- Job: takes the drive into the last intermediate gear of a small servo and hands it to the pinion it sits on.
- Datum: the gear's axis, z 0 at the wheel's underside.
- Driving pinion: hardened steel, 10 teeth, module 0.4, 25 degrees, shift +0.15, 9.2 mm away, z -0.5 to 2.25. Ratio 3.6:1.
- Its own pinion: 10 teeth, module 0.5, 25 degrees, shift +0.25, topped to 5.5 mm where it enters the wheel.
- The output shaft, 6.5 mm across, stands 11 mm away. The gears underneath end at z -0.5, and a fixed bush face above starts at z 2.25.
- Load: 0.48 N m at stall, either way, in grease.
- Quantity: 100,000 a year.

Thickness is the real choice here. At stall the teeth carry 0.48 / 0.0072 = 67 N. On a 2 mm face at module 0.4 that is 83 MPa, and tooth form and notch bring it to about 260 MPa. Brass C360 yields at 310, so 2 mm holds, while 1.5 mm would reach about 345 and bend. The height available allows 2 mm.

The wheel has 36 teeth with a shift of -0.15, which cancels the pinion's, so the centres stay at 9.2 mm. It is 15.1 mm across and passes the output shaft by 0.2 mm.

It is a plain disc, turned, broached and hobbed. The hole has the shape of the pinion's topped teeth, 0.02 mm tight, so the torque goes through ten teeth and doesn't depend on friction.

The part in CadQuery (millimetres):

```python
"""Third wheel."""

from math import acos, cos, pi, radians, sin, tan
import cadquery as cq

STAGES = [(0.3, 9, 54), (0.3, 12, 49), (0.4, 10, 36), (0.5, 10, 34)]
FORMS = [(20, 0.45, -0.45), (20, 0.35, -0.18), (25, 0.15, -0.15), (25, 0.25, -0.25)]
BACKLASH = [(0, 0.09), (0.04, 0.04), (0.03, 0.05), (0.02, 0.03)]  # off pinion and wheel: 0.6 degrees at the horn, 0.9 with the play of the pins
LARGEST_TIP = 17.6  # the output gear is topped to clear the case
SEAT_T = (0.8, 1.5, 2)
STUB_D = (3.9, 4.3, 5.5)
STUB_PRESS, STUB_PILOT = 0.02, (3.3, 3.4, 4.3)  # a light press, as the teeth carry the torque, and the hole that guides the broach


def tip_diameter(form):
    module, teeth, shift, *_ = form
    return min(module * (teeth + 2 + 2 * shift), LARGEST_TIP)


def pinion_form(stage):
    """Module, teeth, shift, pressure angle and backlash."""
    return STAGES[stage][0], STAGES[stage][1], FORMS[stage][1], FORMS[stage][0], BACKLASH[stage][0]


def wheel_form(stage):
    return STAGES[stage][0], STAGES[stage][2], FORMS[stage][2], FORMS[stage][0], BACKLASH[stage][1]


def gear_outline(form, thinner=0, tip_d=None, root_d=None):
    """Involute spur gear with a tooth on +X. The root fillets that the hob leaves aren't drawn"""
    module, teeth, shift, pressure_angle, backlash = form
    pitch_r, alpha = module * teeth / 2, radians(pressure_angle)
    base_r = pitch_r * cos(alpha)
    tip_r = (tip_d or tip_diameter(form)) / 2
    root_r = root_d / 2 if root_d else pitch_r + module * (shift - 1.25)
    foot_r = max(base_r, root_r)
    thickness = module * (pi / 2 + 2 * shift * tan(alpha)) - backlash - thinner

    def flank(r, centre, side):
        roll = acos(min(base_r / r, 1))
        turn = centre + side * (thickness / (2 * pitch_r) + tan(alpha) - alpha - tan(roll) + roll)
        return r * cos(turn), r * sin(turn)

    radii = [foot_r + (tip_r - foot_r) * (k / 4) ** 1.5 for k in range(5)]
    step = 2 * pi / teeth
    outline = cq.Workplane("XY").moveTo(*flank(root_r, 0, -1))
    for centre in (k * step for k in range(teeth)):
        if root_r < foot_r:
            outline = outline.lineTo(*flank(foot_r, centre, -1))
        outline = (
            outline.spline([flank(r, centre, -1) for r in radii[1:]], includeCurrent=True)
            .threePointArc(flank(tip_r, centre, 0), flank(tip_r, centre, 1))
            .spline([flank(r, centre, 1) for r in radii[-2::-1]], includeCurrent=True)
        )
        if root_r < foot_r:
            outline = outline.lineTo(*flank(root_r, centre, 1))
        outline = outline.threePointArc(flank(root_r, centre + step / 2, 0), flank(root_r, centre + step, -1))
    return outline.close()


def pinion_outline(stage, **sizes):
    return gear_outline(pinion_form(stage), **sizes)


def wheel_outline(stage):
    return gear_outline(wheel_form(stage))


def stub_hole(gear):
    """The toothed hole in a wheel that grips the topped teeth of its pinion."""
    return pinion_outline(gear + 1, thinner=STUB_PRESS / 2, tip_d=STUB_D[gear] - STUB_PRESS, root_d=STUB_PILOT[gear])


gear = 2

teeth, hole = wheel_outline(gear), stub_hole(gear)
wheel = teeth.extrude(SEAT_T[gear]).cut(hole.extrude(SEAT_T[gear]))

result = wheel
```
